An over-centre cam lever holds a drone's folding arm open by pressing on this part, which passes the force through a stack of disc springs to a fixed anvil. Measured from the anvil's front face, the aluminium cam's flat, 12 mm wide, lies 8 mm in front when shut; the springs (5.2 mm bore, 10 mm outside) fill the first 6.25 mm and go solid at 5 mm. The anvil is 6.5 mm thick with a 5.00 mm bore, and another metal part stands 5 mm behind it. The force is 225 N shut and 335 N as the cam passes centre, 0.7 mm further in. With the lever open, the part may move out by 0.3 mm at most and must not fall out. It works outdoors in rain and crop spray; 600 are needed a year.

The part has to guide the springs, take a rubbing cam and stay captive in very little room. I turn it from 303 stainless, which machines freely and, once passivated, stands the wet.

The stem is 4.96 mm, so it slides in the 5.00 mm bore and also centres the 5.2 mm springs. The head is 10 mm across to cover them, and 1.75 mm thick, which fills the space between the shut springs and the cam.

An E-clip behind the anvil keeps it in. Its groove is 4 mm in diameter and 0.75 mm wide, placed so that the head can come out by 0.3 mm. There the springs still push with about 170 N, or 14 MPa on the groove's 12.6 mm².

The stem ends 15.05 mm behind the head. With the springs solid it stands 3.55 mm out of the anvil, inside the 5 mm available. Small chamfers ease it into springs and bore.

The part in FreeCAD (millimetres):

```python
"""Latch plunger. z = 0 is the underside of the head, 6.25 in front of the anvil when shut; +z points to the cam."""

import FreeCAD as App
import Part
from FreeCAD import Vector

LEAD_IN = 0.5
ANVIL = (25.5, 32)
LATCH_SPRING = 6.25
PLUNGER_D, PLUNGER_HEAD, PLUNGER_OUT, PLUNGER_TAIL, E_CLIP = 5, (10, 1.75), 0.3, 1.3, (4, 9, 0.7)


def turned(profile):
    """Revolves (diameter, z) corners about z."""
    points = [Vector(d / 2, 0, z) for d, z in profile]
    face = Part.Face(Part.makePolygon(points + points[:1]))
    return face.revolve(Vector(0, 0, 0), Vector(0, 0, 1), 360)


CLIP_SEAT = ANVIL[0] - ANVIL[1] - LATCH_SPRING - PLUNGER_OUT - E_CLIP[2]
CLIP_GROOVE, PLUNGER_END, PLUNGER_STEM = (CLIP_SEAT, CLIP_SEAT + E_CLIP[2] + 0.05), CLIP_SEAT - PLUNGER_TAIL, PLUNGER_D - 0.04
PLUNGER = [(PLUNGER_STEM - 0.6, PLUNGER_END), (PLUNGER_STEM, PLUNGER_END + 0.3), (PLUNGER_STEM, 0), (PLUNGER_HEAD[0], 0), (PLUNGER_HEAD[0], PLUNGER_HEAD[1] - LEAD_IN),
           (PLUNGER_HEAD[0] - 2 * LEAD_IN, PLUNGER_HEAD[1])]

plunger = turned([(0, PLUNGER_END), *PLUNGER, (0, PLUNGER_HEAD[1])])
plunger = plunger.cut(turned([(E_CLIP[0], z) for z in CLIP_GROOVE] + [(PLUNGER_D, z) for z in CLIP_GROOVE[::-1]]))

result = plunger
Part.show(result)
```
